- Task: guide a 13.4 mm cable bundle through a robot's waist gear and keep it off the gear's fast shaft.
- Datum: the gear's output face, with the axis vertical.
- The hollow shaft has a 30 mm bore, reaches 59 mm below the datum and spins at up to 1,875 rpm.
- The turntable on the output face has a 29.5 mm bore, 17 mm long, and a seat 38.4 mm across and 2 mm deep, with a flat 15.6 mm from the axis and corners of 3.2 mm radius. The tube turns with it.
- The bundle comes down from above, must leave sideways below the shaft, and is held about 104 mm down. From there it coils loosely round the tube to 153 mm down and rubs on it through ±240°.
- A fixed cover round the coil has a 31 mm hole for the tube, 62 to 64 mm down.
- The base's floor is 161 mm down.
- Dry, greased wires, loose where they move, the thinnest under 1 mm. One per robot, 400 a year.

Wires slide on this tube all its life and a steel shaft spins round it, so I want a plastic that is slippery and stiff. It is turned, milled and drilled from acetal bar.

The outside is 29.2 mm, 0.4 mm clear of the shaft all round, and the bore is 25 mm, so the bundle passes freely. A 1.8 mm collar of 37.8 mm with a flat fits into the turntable's seat. Trapped against the gear, it needs no screws and can't turn. It is 0.2 mm thinner than the seat is deep, so that the turntable closes on the gear and not on plastic, even if both sizes are 0.1 mm out. Its two corners are broken by 0.5 mm and clear the seat's by 0.09 mm; sharp ones would clear them by only 0.02 mm.

Below the shaft a window from 68 to 112 mm opens nearly half the tube, enough for the bundle to bend out. Beside it, 105° round, two 3.5 mm holes take the cable tie that ends the moving length. The tube runs on to 159 mm so that the whole coil has a smooth core, and stops 2 mm above the floor. Left open, that gap is too wide: the thinnest wires can slip under the turning tube. A longer tube is no cure, because acetal grows nearly 0.6 mm more than the base when both warm by 40 K, and the end would rub on the floor. Instead I ask the designer of the base's floor for a soft felt ring, 3 mm thick, 22 mm inside and 33 mm outside, stuck to the floor under the tube. The tube's end is placed to turn 1 mm deep in it, and nearly 1.6 mm when warm. Until the floor has this ring, the gap stays open to the wires.

Both mouths are chamfered. The bundle bends out over the window's edges and the coil's first turn rubs across the lower one. Sharp edges would wear through the wires' insulation, so they are rounded by 0.8 mm, inside and out. The window is milled across the tube, which leaves its corners round as well, with a radius of 4.2 mm.

The part in CadQuery (millimetres):

```python
"""J1 guard tube.

Drawn upside down: z = 0 is the gear's output face, and +z points down.
"""

import math
import cadquery as cq

LEAD = 0.5  # lead-in chamfers
GEAR_BORE = 30
TIE_HOLE, TIE_PITCH, WINDOW_LEVEL = 3.5, 8, 2
TIE_ANGLE = 105  # from the window
GUARD_RIM, GUARD_GAP, GUARD_MOUTH, GUARD_COLLAR, GUARD_FLAT = 2, 0.4, 19, 37.8, 15.5

# It turns with the turntable, which traps its collar on the gear's output. The collar is 0.2 thinner than its seat is deep, so that metal meets metal.
# Its end is placed to turn in a felt ring, which the base's floor still lacks
BORE, LENGTH, TIE = 25, 159, 104
THICK = GUARD_RIM - 0.2
TIE_DEPTH = 5

CORNER = math.acos(2 * GUARD_FLAT / GUARD_COLLAR) / 2  # half the angle from the middle of the collar's flat to its end
CORNER_LEVEL = GUARD_COLLAR / 2 * math.cos(CORNER) - LEAD * math.sin(CORNER)
WINDOW_ROUND = 0.8

r = GEAR_BORE / 2 - GUARD_GAP
inner, collar = BORE / 2, GUARD_COLLAR / 2

body = (
    cq.Workplane("XZ")
    .polyline([
        (inner, -GUARD_MOUTH + 0.8), (inner + 0.8, -GUARD_MOUTH),
        (r - 0.3, -GUARD_MOUTH), (r, -GUARD_MOUTH + 0.3),
        (r, -THICK),
        (collar - 0.3, -THICK), (collar, -THICK + 0.3),
        (collar, 0), (r, 0),
        (r, LENGTH - 0.8), (r - 0.8, LENGTH),
        (inner + 0.8, LENGTH), (inner, LENGTH - 0.8),
    ])
    .close()
    .revolve(360, (0, 0), (0, 1))
)

# window, milled across the tube
window = (
    cq.Workplane("XY", origin=(WINDOW_LEVEL, 0, 68))
    .box(20 - WINDOW_LEVEL, 40, 112 - 68, centered=(False, True, False))
    .edges("|Y")
    .fillet(4.2)
)


def flat(level):
    return cq.Workplane("XY", origin=(level, 0, -6)).box(4, 32, 10, centered=(False, True, False))


piece = (
    body.rotate((0, 0, 0), (0, 0, 1), 180)  # the seam of the round faces lies away from the window
    .cut(window)
    .cut(flat(GUARD_FLAT))
)
for hand in (-1, 1):  # the corners of the collar's flat are broken
    piece = piece.cut(flat(CORNER_LEVEL).rotate((0, 0, 0), (0, 0, 1), hand * math.degrees(CORNER)))

# The window's edges on the outside and in the bore, without the short ones that cross the wall
piece = (
    piece.edges(cq.selectors.BoxSelector((1, -20, 67), (20, 20, 113)))
    .edges("not |Y")
    .fillet(WINDOW_ROUND)
)

# A cable tie passes through a hole on each side of the harness
tie_holes = (
    cq.Workplane("YZ", origin=(r, 0, TIE))
    .pushPoints([(0, -TIE_PITCH / 2), (0, TIE_PITCH / 2)])
    .circle(TIE_HOLE / 2)
    .extrude(TIE_DEPTH, both=True)
    .rotate((0, 0, 0), (0, 0, 1), TIE_ANGLE)
)

result = piece.cut(tie_holes)
```
